A drone's right landing skid is a 12 mm round tube split lengthwise along its centre line; this is the half facing the body. Datum: floor under the aircraft's centre, x left, y aft, z up, mm.

The centre line leaves the belly (z 115) at x −37.5, bends at x −60.5, z 84 (radius 50) and x −70.5, z 19 (radius 40), then runs along the floor at z 7. Legs stand at y −85 and 55. The outer half must join it permanently.

- Belly: M3 inserts at x −22, y −85 ±5.5 and 55 ±5.5. Keep a 6.4 tool path open at (−32, −76).
- Brace: ends at x −62.2 (y −85, z 24) and x −50 (y 55, z 85), with 2.2 screws along x.
- Rear leg: holds an antenna 8.8 across, 6.4 over its flats. Its lead enters at x −38.

Worst landing: 55 N on one leg. 20,000 a year.

A hollow leg has to house an 8.8 mm antenna, so the walls are 1.5 mm and the bore 9 mm. Two half shells can be moulded open, which one bent tube cannot. Glass-filled nylon gives the stiffness.

Along the split, two tongues rise 1.5 mm into the outer half with 0.2 mm of bite. Ultrasonic welding melts that bite into a shear joint. The tongues stand 6.7 mm apart and so pass the antenna's flats. They stop short of the brace screws.

Each leg ends in a flange 3 mm thick and 19 mm wide, with two screw holes. With 55 N on the front leg the belly backs the tube's top, and the screws pull 55 x 25.5/23 = 61 N. Beside the leg that bends the flange to 61 x 8 / 24 mm³ = 20 MPa, already counting the notch for the tool path. The rear leg has no notch but a narrower belly above it, and sees about 23 MPa.

Short bosses meet the brace's ends. Each leg's top has a 2.4 mm hole, of which the rear one passes the antenna's lead.

CAD program (build123d, mm):

```python
"""Right skid inner."""

import functools
import math
from build123d import *

WALL = 1.5
DRAFT = 1
FINE_DRAFT = 0.6
M3_CLEAR = 3.4
M3_HEAD_ROOM = 6.4
TAPPING_CLEAR = 2.4
TAPPING_TUBE = 6.8
SIDES = (1, -1)
DOWN = (0, 0, -1)
AFT = (0, 1, 0)


def tan(degrees):
    return math.tan(math.radians(degrees))


def polar(radius, degrees):
    return radius * math.cos(math.radians(degrees)), radius * math.sin(math.radians(degrees))


def both(*points):
    """The points and their mirror images across the centre plane."""
    return [(s * p[0], *p[1:]) for p in points for s in SIDES]


DIAGONAL, DIAGONAL_ANGLE, SWEEP = 500, 40, 28
MOTOR_X, MOTOR_Y = polar(DIAGONAL / 2, DIAGONAL_ANGLE)
ROTORS = [(-1, -1), (1, 1), (1, -1), (-1, 1)]  # front right and rear left turn counter-clockwise, front left and rear right clockwise
BELLY = 115
ARM_BOLT = -180.5
LEG_D, LEG_YS, RUNNER_X, RUNNER_Z, ELBOW_R = 12, (-85, 55), 70.5, 7, 8
LEG_TOP_X, KNEE, KNEE_R, ANKLE_Z, ANKLE_R = 37.5, (60.5, 84), 50, 19, 40
LEG_FLANGE, LEG_FLANGE_T, LEG_SCREW_X, LEG_SCREW_Y, ANTENNA_X, ANTENNA_HOLE = (17.5, 19), 3, 22, 5.5, 38, 2.4
TONGUE_IN, TONGUE_H, TONGUE_BITE = 3.35, 1.5, 0.2  # the inner shell's two tongues enter the outer shell's bore as a shear joint
TILT_Y, TILT_Z, BRACE_SLOPE = -6, 58.5, 23.5
BRACE_ENDS = (62.2, 50)
BRACE_BOSS = (6.4, 9)
ARM_BOLTS = [(sx * (MOTOR_X + polar(ARM_BOLT, SWEEP)[0]), sy * (MOTOR_Y + polar(ARM_BOLT, SWEEP)[1])) for sx, sy in ROTORS]
LEG_SCREWS = both(*[(LEG_SCREW_X, y + s * LEG_SCREW_Y) for y in LEG_YS for s in SIDES])


def rod(root, tip, d, draft=0.0):
    """A boss, pin or hole: d across at its tip, wider by its draft toward its root."""
    way = Vector(tip) - Vector(root)
    plane = Plane(root, z_dir=way)
    return Solid.make_cone(d / 2 + way.length * tan(draft), d / 2, way.length, plane) if draft else Solid.make_cylinder(d / 2, way.length, plane)


def post(at, root, tip, d, draft=0.0):
    return rod((*at, root), (*at, tip), d, draft)


def rib(xs, ys, root, tip, draft=FINE_DRAFT, plane=Plane.XY):
    """A rib or pad with these limits at its tip, wider by its draft toward its root."""
    (x0, x1), (y0, y1) = sorted(xs), sorted(ys)
    rings = [Wire.make_polygon([(x0 - m, y0 - m, z), (x1 + m, y0 - m, z), (x1 + m, y1 + m, z), (x0 - m, y1 + m, z)]) for z, m in ((root, abs(tip - root) * tan(draft)), (tip, 0))]
    return Solid.make_loft([plane * ring for ring in rings], ruled=True)


def span(size, centre=0):
    return centre - size / 2, centre + size / 2


def bow(y):
    """The centre line of a leg, from above the belly down to its elbow."""
    rise = (LEG_TOP_X - KNEE[0]) / (BELLY - KNEE[1])
    corners = [(LEG_TOP_X + 10 * rise, y, BELLY + 10), (KNEE[0], y, KNEE[1]), (RUNNER_X, y, ANKLE_Z), (RUNNER_X, y, RUNNER_Z + ELBOW_R)]
    with BuildLine() as line:
        FilletPolyline(*corners, radius=(KNEE_R, ANKLE_R))
    return line.wire()


@functools.cache
def skid_path():
    """The skid's centre line, and the plane across its start, whose y points outboard."""
    front, rear = LEG_YS
    with BuildLine() as path:
        add([bow(front), bow(rear)])
        FilletPolyline((RUNNER_X, front, RUNNER_Z + ELBOW_R), (RUNNER_X, front, RUNNER_Z), (RUNNER_X, rear, RUNNER_Z), (RUNNER_X, rear, RUNNER_Z + ELBOW_R), radius=ELBOW_R - 0.5)
    line = path.wire()
    return line, Plane(line @ 0, x_dir=AFT, z_dir=line % 0)


@functools.cache
def skid_body(inset):
    line, start = skid_path()
    section = Wire.make_circle(LEG_D / 2 - inset, Plane(start.origin, x_dir=start.y_dir, z_dir=start.z_dir))
    return Solid.sweep(Face(section), line).split(Plane((0, 0, BELLY - inset), z_dir=DOWN))


def skid_tongues():
    """They rise from the inner shell's bore, and end short of the legs' tops and of the brace's screws."""
    (line, start), bore = skid_path(), LEG_D / 2 - WALL
    flank = math.sqrt(bore ** 2 - TONGUE_H ** 2) + TONGUE_BITE
    section = [(TONGUE_IN - 0.1, -3.8), (TONGUE_IN, TONGUE_H), (flank, TONGUE_H), (bore + 0.06, -0.3), (bore + 0.5, -0.3), (bore, -2.8)]
    gaps = [rib(span(200), span(200), BELLY - 2 * LEG_FLANGE_T, 200, 0), *[rod((80, *at), (40, *at), LEG_D, DRAFT) for at in brace_points()]]
    return [Solid.sweep(Face(start * Wire.make_polygon([(s * u, v) for u, v in section])), line) - gaps for s in SIDES]


def skid_side(side):
    """All that lies outboard (1) or inboard (-1) of the skid's weld."""
    line = bow(-150)
    top, foot = sorted((line @ 0, line @ 1), key=lambda p: -p.Z)
    far = RUNNER_X - 20 + side * 100
    frame = Wire.make_polygon([foot, (foot.X, -150, -60), (far, -150, -60), (far, -150, 180), (top.X, -150, 180), top], close=False)
    return Solid.extrude(Face(Wire([*line.edges(), *frame.edges()])), (0, 300, 0))


def brace_points():
    """Where the brace's screws cross the front and the rear leg: y, z."""
    return [(y, TILT_Z + (y - TILT_Y) * tan(BRACE_SLOPE)) for y in LEG_YS]


def antenna_ways():
    return [post((ANTENNA_X, y), BELLY - WALL - 0.5, BELLY + 1, ANTENNA_HOLE) for y in LEG_YS]


def skid_shell(side):
    with BuildPart() as shell:
        add(skid_body(0))
        add(skid_body(WALL), mode=Mode.SUBTRACT)
        add([rod((75, *at), (45, *at), TAPPING_TUBE - 0.8 * (side < 0) - 0.3 * side, 0) & skid_body(WALL / 2) for at in brace_points()])
        add(skid_side(-side), mode=Mode.SUBTRACT)
        add(antenna_ways(), mode=Mode.SUBTRACT)
    return shell.part


def flange_holes():
    """Four for the leg screws, and a notch through which the front arm's screw is reached."""
    holes = [(at, M3_CLEAR) for at in LEG_SCREWS if at[0] > 0] + [(ARM_BOLTS[2], M3_HEAD_ROOM)]
    return [post(at, BELLY - LEG_FLANGE_T - 0.3, BELLY + 1, d) for at, d in holes]


@functools.cache
def make_skid_inner():
    with BuildPart() as skid:
        add([skid_shell(-1), *skid_tongues()])
        for y, at, end in zip(LEG_YS, brace_points(), BRACE_ENDS):
            flange = rib(span(LEG_FLANGE[1], y), (BELLY - LEG_FLANGE_T + 0.05, BELLY + 1), LEG_TOP_X + 5, LEG_FLANGE[0], plane=Plane.YZ).split(Plane((0, 0, BELLY), z_dir=(0, 0, -1)))
            add(flange - skid_side(1) - skid_body(WALL / 2) - antenna_ways())
            add(rod((end + 5, *at), (end, *at), BRACE_BOSS[0], 3) - skid_body(WALL / 2))
            add(rod((80, *at), (45, *at), TAPPING_CLEAR), mode=Mode.SUBTRACT)
        add(flange_holes(), mode=Mode.SUBTRACT)
    return skid.part


part = make_skid_inner()
plane = Plane.YZ

with BuildPart() as other:
    add(part)
    mirror(about=plane, mode=Mode.REPLACE)

result = other.part
```
